A hopper column on a powder feeder is a folded channel, open at its lower end. It needs a foot inside that end by which it can be screwed down.
- Datum: the deck's top, and the column's outer face; x from the column's middle.
- Inside, the channel is 113.9 wide. Its back ends 3 inward, with inside corners of radius 3, and its sides reach 57 inward.
- M8 screws come up through the platform and deck at x = ±35, 30 inward. Their heads are below, and nobody can hold a nut above.
- The deck is flat from 4 inward of the outer face.
- A height slide comes down inside the channel to 15 above the deck.
- Leaning on the hopper tips the column inward or outward with 60 N·m.
- The foot is welded to the column and wiped down wet with it.
- Yearly need: 120.

With no access for a nut, the foot itself has to be the nut. I use 304 plate of 9.53, which gives an M8 thread seven turns and stays 5 below the slide.

Both screws stand in one row, so tipping outward pries the column over the deck's edge, 26 from the screws. Each screw then pulls 60,000 / 26 / 2 = 1,150 N. Between the column's sides the plate bends like a beam: 1,150 × 22 / (45 × 9.53² / 6) = 37 MPa at the tapped holes. Sheet of 3 mm would see ten times that, and hold little more than two turns of thread.

The outline fills the channel from wall to wall, so the weld can run along three sides. The two outer corners have a radius of 4, to clear the channel's inside bends of 3. The inner edge ends 1 short of the channel's sides.

The plate is laser-cut, then drilled and tapped. 304 welds readily and stands the wet wiping.

The part in CadQuery (millimetres):

```python
"""Column foot."""

import cadquery as cq

THICK = 3.04
PLATE = 9.53
COLUMN_W = 120
COLUMN_FOOT_D = 57
COLUMN_SCREWS = [(-35, 30), (35, 30)]

half = COLUMN_W / 2 - THICK
depth = COLUMN_FOOT_D - 1 - THICK

result = (
    cq.Workplane("XY")
    .box(2 * half, depth, PLATE, centered=(True, False, False))
    .translate((0, THICK, 0))
    .edges("|Z and <Y")
    .fillet(4)
    .faces(">Z")
    .workplane(origin=(0, 0, PLATE))
    .pushPoints(COLUMN_SCREWS)
    .hole(8)  # M8
)
```
